Datum: the axis of the fixed column that carries a painting robot; +Y points to the cabinet's rear.
- Closes the cabinet and passes the robot's loads into its frame, up to 2.8 kN m of tipping.
- Below: a mild steel frame, 560 (X) x 630 mm outside, of 40 x 4 mm tube, centred at Y +30. The corner posts are open at the top. The joint is permanent and airtight.
- Above: a round plate, 500 mm across. M12 bolts from below pass both plates: eight on a 125 mm circle and eight on 226 mm, the first of each at 22.5°.
- A motor flange, 100 mm square and 10 mm thick, hangs under the round plate at Y +189.
- Cables and hoses rise through an 80 mm opening on the axis. An M20 x 1.5 cable gland sits at Y +87.
- Four M12 eye bolts over the frame's corner posts lift the station, 80 kg on each of three.
- 300 a year.

This is a flat plate with many holes, welded to a steel frame, so it is laser cut from S235 and tapped afterwards.

It measures 572 x 642 mm and stands 6 mm out over the frame all round. A 5 mm fillet weld runs under this overhang, on the outside of the tubes, and is laid with the frame upside down. The plate covers the whole ends of the open posts, so the weld closes them too. A plate set 6 mm inside the frame would miss the posts' 4 mm walls: the weld would have to bridge a 2 mm slit, which opens to 5 mm at the plate's rounded corners, and couldn't be relied on to be airtight there. Set in by only 2 mm, the plate would lap the walls, but the ledge left would hold a fillet of just 1.4 mm throat, and a weld that carries load needs 3 mm. The 5 mm fillet has 3.5 mm.

Tipping pulls hardest on the 125 mm circle: 4 x 2,800 / (8 x 0.125) = 11 kN per bolt. The bolts clamp this plate and the round one together, so both share the bending. A thickness of 12 mm also gives the eye bolts a full diameter of thread.

The bolt holes are 13.5 mm, because the plate above does the locating. The motor's window is 106 mm square, 3 mm clear of the flange on each side. The eye threads stand at X ±254, Y -259 and +319, over the hollow posts, so the lift goes straight into the uprights.

CAD program (build123d, mm):

```python
"""Top plate."""

import math
from collections import namedtuple
from build123d import *

STOCK = 3
PITCH = {3: 0.5, 4: 0.7, 5: 0.8, 6: 1, 8: 1.25, 10: 1.5, 12: 1.75, 16: 2, 20: 1.5, 32: 1.5}
CLEAR = {3: 3.4, 4: 4.5, 5: 5.5, 6: 6.6, 8: 9, 10: 11, 12: 13.5, 16: 18}
CENTRE = ((0, 0),)
CABINET_W = 560
CABINET_L = 630
TOP_OVERHANG = 6  # beyond the frame all round, with the fillet weld underneath
TOP_T = 12
SWING_Y = -30
RING_INNER_PCD = 226
SWING_MODULE = 3
RING_TEETH = 108
SWING_TEETH = 18
SWING_FLANGE = 100
COLUMN_PCD = 125
SLIP_LEAD_R = 87
SERVICE_HOLE = 80
LEAD_THREAD = 20
SWING_CENTRES = SWING_MODULE * (RING_TEETH + SWING_TEETH) / 2
WAYS = {"+X": (1, 0, 0), "-X": (-1, 0, 0), "+Y": (0, 1, 0), "-Y": (0, -1, 0), "+Z": (0, 0, 1), "-Z": (0, 0, -1)}
CUT = Mode.SUBTRACT


def facing(way, x=0, y=0, z=0):
    """The plane through a point that looks along an axis."""
    return Plane((x, y, z), x_dir=WAYS["+Y" if "X" in way else "+X"], z_dir=WAYS[way])


def polar(r, degrees):
    return r * math.cos(math.radians(degrees)), r * math.sin(math.radians(degrees))


def bolt_circle(pcd, count, start=None):
    start = 180 / count if start is None else start
    return [polar(pcd / 2, start + 360 * k / count) for k in range(count)]


def corners(w, h, x=0, y=0):
    return [(x + i * w / 2, y + j * h / 2) for i, j in ((1, -1), (1, 1), (-1, 1), (-1, -1))]


def oblong(w, h, r, x=0, y=0):
    return [(u, v, r) for u, v in corners(w - 2 * r, h - 2 * r, x, y)]


def wraps(circles, grow=0):
    """Where a belt laid anticlockwise round circles (u, v, r) lies on each: three points and the angle. A negative r is a hollow."""
    circles = [(Vector(u, v), r + grow) for u, v, r in circles]
    normals = [math.degrees(math.atan2((b - a).Y, (b - a).X) - math.acos((ra - rb) / (b - a).length)) for (a, ra), (b, rb) in zip(circles, circles[1:] + circles[:1])]
    arcs = []
    for k, (c, r) in enumerate(circles):
        come, go = normals[k - 1], normals[k]
        wrap = (go - come) % 360 if r > 0 else -((come - go) % 360)
        arcs.append(([c + Vector(polar(r, come + wrap * f)) for f in (0, 0.5, 1)], wrap))
    return arcs


def outline(circles, grow=0):
    """The closed line of arcs and tangents round those circles."""
    arcs = [points for points, _ in wraps(circles, grow)]
    return Wire([edge for arc, after in zip(arcs, arcs[1:] + arcs[:1]) for edge in (Edge.make_three_point_arc(*arc), Edge.make_line(arc[2], after[0]))])


def prism(plane, circles, height, grow=0):
    return Solid.extrude(plane * Face(outline(circles, grow)), plane.z_dir * height)


def polygon(points):
    """A face through (u, v) corners; a third number rounds that corner."""
    face = Face(Wire.make_polygon([p[:2] for p in points]))
    for u, v, r in (p for p in points if len(p) == 3):
        face = face.fillet_2d(r, [face.vertices().sort_by_distance((u, v, 0))[0]])
    return face


def turned(profile, plane=Plane.XY):
    """A (radius, height) profile revolved about the plane's normal."""
    return plane * Solid.revolve(Plane.XZ * polygon(profile), 360, Axis.Z)


def spot_on(plane, at):
    return Plane(plane.from_local_coords((*at, 0)), x_dir=plane.x_dir, z_dir=plane.z_dir)


Flat = namedtuple("Flat", "name face w h rise walled", defaults=(STOCK + 3, False))
Seat = namedtuple("Seat", "name face d depth cored lead spots", defaults=(0, 0, CENTRE))
Drill = namedtuple("Drill", "name face spots d depth")
Spotface = namedtuple("Spotface", "name face spots d rise")
Ream = namedtuple("Ream", "name face spots d depth")
Tap = namedtuple("Tap", "name face spots d depth spare", defaults=(3,))  # spare: pitches of plain hole under the thread
CUTTER_R, POINT = 10, math.tan(math.radians(20))


def drill_depth(cut):
    """How deep the full diameter of the first drill goes."""
    return cut.depth + (cut.spare * PITCH[cut.d] if isinstance(cut, Tap) else 1.5 if isinstance(cut, Ream) else 0)


def drill_size(cut):
    if isinstance(cut, Tap):
        return {8: 6.8, 12: 10.2}.get(cut.d, cut.d - PITCH[cut.d])
    return cut.d - 0.2 * isinstance(cut, Ream)


def chips(cut):
    """What a machined feature takes away."""
    if isinstance(cut, Flat):
        return [prism(cut.face, oblong(cut.w, cut.h, CUTTER_R), cut.rise)]
    r = cut.d / 2
    if isinstance(cut, Seat):
        mouth = [(r + cut.lead, 0), (r, -cut.lead)] if cut.lead else [(r, 0)]
        profile = [(0, 0), *mouth, (r, -cut.depth), (0, -cut.depth)]
    elif isinstance(cut, Spotface):
        profile = [(0, cut.rise), (r, cut.rise), (r, 0), (0, 0)]
    else:
        core, deep = drill_size(cut) / 2, drill_depth(cut)
        step = [] if isinstance(cut, Drill) else [(r, -cut.depth), (core, -cut.depth)]
        profile = [(0, 0), (r, 0), *step, (core, -deep), (0, -deep - core * POINT)]
    return [turned(profile, spot_on(cut.face, at)) for at in cut.spots]


def machine(cuts):
    """Takes the features off the part that is being built."""
    add([solid for cut in cuts for solid in chips(cut)], mode=CUT)


COLUMN_BOLTS = bolt_circle(COLUMN_PCD, 8)
Plate = namedtuple("Plate", "t rim holes windows jig", defaults=((), (), ()))


def sized(spots, d):
    return [(u, v, d) for u, v in spots]


def tapped(t, spots, d):
    return Tap("threads", facing("+Z", z=t), spots, d, t + 2 * PITCH[d])


def plate_sketch(plate):
    with BuildSketch() as sketch:
        if len(plate.rim) == 1:
            Circle(plate.rim[0][2])
        else:
            add(Face(outline(plate.rim)))
        for u, v, d in plate.holes:
            with Locations((u, v)):
                Circle(d / 2, mode=CUT)
        for window in plate.windows:
            add(Face(outline(window)), mode=CUT)
    return sketch.sketch


RING_BOLTS = bolt_circle(RING_INNER_PCD, 8)
UNDER_HOLES = [*sized(COLUMN_BOLTS, CLEAR[12]), *sized(RING_BOLTS, CLEAR[12]), (0, 0, SERVICE_HOLE)]
EYE_THREADS = corners(508, 578, 0, -SWING_Y)  # over the posts, for DIN 580 M12 eye bolts of 240 kg each at 45 degrees; the station is lifted without the arm
TOP_PLATE = Plate(TOP_T, oblong(CABINET_W + 2 * TOP_OVERHANG, CABINET_L + 2 * TOP_OVERHANG, 6, 0, -SWING_Y), UNDER_HOLES, [oblong(SWING_FLANGE + 6, SWING_FLANGE + 6, 10, 0, SWING_CENTRES)], [tapped(TOP_T, EYE_THREADS, 12), tapped(TOP_T, [(0, SLIP_LEAD_R)], LEAD_THREAD)])
plate = TOP_PLATE
milled = ()

with BuildPart() as part:
    extrude(plate_sketch(plate), plate.t, (0, 0, 1))
    if plate.jig:
        machine([*milled, *plate.jig])

result = part.part
```
